Spatter soils the protective window of a laser gun, so the operator must swap it in a dusty shop without exposing the lens; we need 150 carriers a year for a 20 × 2 mm window, its 14 × 1.5 mm O-ring and a threaded ring M20.5 × 0.5, 1.9 mm thick. The carrier slides down into a pocket that is 6.5 mm long along the beam and 24.4 mm wide, with 3 mm corners, and ends 12.2 mm below the beam axis. The gun's top face lies 16 mm above that axis, with a gasket round the pocket standing 0.5 mm proud. The opening in the gun's shell is 30 mm wide and 4 mm deep, and runs from 2.8 mm behind the pocket's rear wall to 19.5 mm ahead of it, where the shell ends and leaves it open; an M3 thread in the top face lies 14.5 mm ahead of that wall. The beam needs 12 mm clear, and argon at 0.2 bar must not escape.

Nothing may rub or fall out as the carrier slides, so it becomes a closed cartridge: O-ring, glass and ring all lie below its faces. I mill blade and lid from one block of 6061, cut the ring's thread on a lathe and anodise it.

- **Blade:** 6.33 × 24.1 mm, with about 0.15 mm of play at the sides, front and bottom.
- **Window seat:** 20 mm in diameter, round a 12 mm hole for the beam. The O-ring's groove is 1.15 mm deep, which squeezes the 1.5 mm cord by 23%, and leaves 1 mm of metal behind it.
- **Ring:** its thread starts before the glass's front face, so the ring can press the glass home. It ends 0.25 mm below the blade's front face, but only level with the rounded corners at the two sides, so I chamfer the ring's outer front edge by 0.2 mm, which leaves it 0.08 mm below them.
- **Lid:** 22 × 29.4 mm and 4 mm thick, flush with the shell. It presses the gasket down to the top face.

The lid is tapped M3, so a screw with a thin neck stays captive in it and serves as the knob.

While the carrier is out, the open pocket, 6.5 × 24.4 mm, would bare the lens to the shop's dust. A spare carrier for each gun would only shorten that moment, and make 300 a year instead of 150. So I ask the designer of the gun's lens spacer, the ring between lens and pocket, for a second, fixed window in it: fused silica, 18 × 1 mm, coated for the laser, and set with low-outgassing glue in a recess 18.1 mm in diameter and 1.1 mm deep in the spacer's front end. The spacer keeps its length and ends 0.2 mm short of the pocket, so the carrier needs no change. The glass moves the focus 0.3 mm ahead, which the nozzle's setting takes up. Dust can still settle on this window during a swap, and the beam may burn it in; spacer and window are then changed together, in a clean place, as that does bare the lens. Until the gun has this second window, the need is missed: each swap bares the lens, so the carrier must not be swapped in dust.

The model, in CadQuery, holds only the blade and lid:

```python
"""Window drawer. A closed cartridge: seal, window and ring lie below its faces, so nothing rubs or drops as it slides. Its lid lies flush in the top of the gun. x runs along the beam, with the pocket's rear wall at 132.5; z is up from the beam's axis."""

import cadquery as cq

PLAY = 0.02
OPTICS = (36, 152)
OPTICS_TALL = 16
BARREL_X = 139
DRAWER_X, DRAWER_HALF, DRAWER_LID, DRAWER_SCREW_X = 132.5, 12.2, (130, 14.7, 4), 147  # the window's drawer; its lid's start, half width and thickness
WINDOW_X, WINDOW, APERTURE, WINDOW_RING = 134.7, (20, 2), 12, (20.5, 17.8, 1.9)  # the window's seat; the threaded ring: thread, bore, thickness
SEAL_RING, SEAL_GROOVE = (14, 1.5), (2, 1.15)   # the O-ring under the window; width and depth of its groove
PITCH = {2.5: 0.45, 3: 0.5, 4: 0.7, 5: 0.8, 6: 1, 8: 1.25, 10: 1.5, 12: 1.75, 20.5: 0.5, 22: 1.5, 23: 1, 32: 1.5}


def rod(d, x0, x1):
    """A cylinder along the beam."""
    return cq.Workplane("YZ", origin=(x0, 0, 0)).circle(d / 2).extrude(x1 - x0)


WINDOW_THREAD = WINDOW_X + WINDOW[1] - 1.5 * PITCH[WINDOW_RING[0]]  # the ring's thread runs on past the window's face

holes = True

(start, half, lid), side = DRAWER_LID, DRAWER_HALF - 0.15
top = (
    cq.Workplane("XY", origin=((start + OPTICS[1]) / 2, 0, OPTICS_TALL))
    .rect(OPTICS[1] - start, 2 * half)
    .extrude(lid)
    .edges("|Z")
    .fillet(1)
)
front, back = DRAWER_X + PLAY, BARREL_X - 0.15
body = (
    cq.Workplane("XY", origin=((front + back) / 2, 0, -side))
    .rect(back - front, 2 * side)
    .extrude(OPTICS_TALL + side)
    .edges("|Z")
    .fillet(3)
)
drawer = top.union(body)

if holes:
    groove = (
        cq.Workplane("YZ", origin=(WINDOW_X - SEAL_GROOVE[1], 0, 0))
        .circle(SEAL_RING[0] / 2 + SEAL_GROOVE[0])
        .circle(SEAL_RING[0] / 2)
        .extrude(SEAL_GROOVE[1])
    )
    screw = (
        cq.Workplane("XY", origin=(DRAWER_SCREW_X, 0, OPTICS_TALL - 1))
        .circle(3 / 2)
        .extrude(lid + 2)
    )
    drawer = (
        drawer.cut(rod(WINDOW[0], WINDOW_X, BARREL_X))
        .cut(rod(WINDOW_RING[0], WINDOW_THREAD, BARREL_X))
        .cut(groove)
        .cut(rod(APERTURE, DRAWER_X - 1, BARREL_X))
        .cut(screw)
    )

result = drawer
```
